One end of a motor controller's case has to be closed, let seven leads out, and fix the case to a deck. Positions are x from the case's middle and z from the deck.

- Case: ribbed extrusion, 122 wide and 60 high, its floor 3 mm above the deck. Four screw channels for ST3.5 screws at (±33, 55) and (±52.8, 24).
- A sponge gasket lies between case and part and must be pressed evenly.
- The leads pass a rubber grommet that snaps into a round-ended slot of 84 x 14, centred at z = 34.
- Two M5 screws into the deck, at x = ±47, 11 mm outside the part's inner face.
- The case weighs 2.5 kg and may hang under the deck with 5 g shocks, shared by four such screws.
- Outdoors. 240 a year.

Closing the end and holding the case down are two faces at a right angle, so one bent sheet does both. I laser cut it from 1.5 mm 5052-H32, which bends without cracking and doesn't rust; at this number a stamping die would not pay.

The upright is 120 x 60 mm, just inside the ribs. It has 4 mm holes at the four channels and the grommet's slot. The foot turns outward by 18 mm, so its screws are reached from above, and they stand beside the row of leads. Its 6 mm holes give the M5 screws some play to find the deck's threads.

At 5 g each screw carries 31 N, 9.5 mm from the upright. Over half the plate's width that bends the foot with about 13 MPa. The bend has a 1.5 mm inside radius, so its outside curve ends 3 mm up, level with the case's floor, and the gasket is backed by flat sheet.

The model, in FreeCAD:

```python
"""Lead plate."""

import math

import FreeCAD as App
import Part
from FreeCAD import Vector

CASE_W = 122
CASE_H = 60
CASE_WALL = 2.5
FIN_H = 3
BODY_W = CASE_W - 2 * FIN_H
TOP_PORT, SIDE_PORT = (33, 55), (BODY_W / 2 - CASE_WALL - 2.7, 24)
SCREW_PORTS = [(s * x, z) for x, z in (TOP_PORT, SIDE_PORT) for s in (-1, 1)]
PLATE_T, PLATE_W, PLATE_H, PLATE_CORNER, BEND_R = 1.5, 120, CASE_H, 5, 1.5
FOOT_L, FOOT_CORNER, FOOT_HOLE, FOOT_HOLE_D = 18, 10, (47, 11), 6  # the screws stand clear of the leads
LEAD_Z = 34
GROMMET_SLOT = (84, 14)


def make_end_plate():
    """Its inner face is y = 0; the foot points to +y."""
    knee = BEND_R + PLATE_T

    def point(y, z):
        return Vector(-PLATE_W / 2, y, z)

    outer_mid = knee - knee * math.sqrt(0.5)
    inner_mid = knee - BEND_R * math.sqrt(0.5)
    side = [
        Part.LineSegment(point(knee, 0), point(FOOT_L, 0)),
        Part.LineSegment(point(FOOT_L, 0), point(FOOT_L, PLATE_T)),
        Part.LineSegment(point(FOOT_L, PLATE_T), point(knee, PLATE_T)),
        Part.Arc(point(knee, PLATE_T), point(inner_mid, inner_mid), point(PLATE_T, knee)),
        Part.LineSegment(point(PLATE_T, knee), point(PLATE_T, PLATE_H)),
        Part.LineSegment(point(PLATE_T, PLATE_H), point(0, PLATE_H)),
        Part.LineSegment(point(0, PLATE_H), point(0, knee)),
        Part.Arc(point(0, knee), point(outer_mid, outer_mid), point(knee, 0)),
    ]
    plate = Part.Face(Part.Wire([s.toShape() for s in side])).extrude(Vector(PLATE_W, 0, 0))

    top_corners = [e for e in plate.Edges
                   if abs(abs(e.CenterOfMass.x) - PLATE_W / 2) < 1e-4
                   and abs(e.CenterOfMass.z - PLATE_H) < 1e-4]
    plate = plate.makeFillet(PLATE_CORNER, top_corners)
    foot_corners = [e for e in plate.Edges
                    if abs(abs(e.CenterOfMass.x) - PLATE_W / 2) < 1e-4
                    and abs(e.CenterOfMass.y - FOOT_L) < 1e-4]
    plate = plate.makeChamfer(FOOT_CORNER, foot_corners)

    holes = [Part.makeCylinder(4 / 2, knee, Vector(x, 0, z), Vector(0, 1, 0)) for x, z in SCREW_PORTS]
    holes += [Part.makeCylinder(FOOT_HOLE_D / 2, knee, Vector(s * FOOT_HOLE[0], FOOT_HOLE[1], 0))
              for s in (-1, 1)]
    return plate.cut(holes)


slot_r = GROMMET_SLOT[1] / 2
slot_x = GROMMET_SLOT[0] / 2 - slot_r
low, high = LEAD_Z - slot_r, LEAD_Z + slot_r
slot = Part.Wire([s.toShape() for s in (
    Part.LineSegment(Vector(-slot_x, 0, low), Vector(slot_x, 0, low)),
    Part.Arc(Vector(slot_x, 0, low), Vector(slot_x + slot_r, 0, LEAD_Z), Vector(slot_x, 0, high)),
    Part.LineSegment(Vector(slot_x, 0, high), Vector(-slot_x, 0, high)),
    Part.Arc(Vector(-slot_x, 0, high), Vector(-slot_x - slot_r, 0, LEAD_Z), Vector(-slot_x, 0, low)),
)])

result = make_end_plate().cut(Part.Face(slot).extrude(Vector(0, PLATE_T, 0)))
Part.show(result)
```
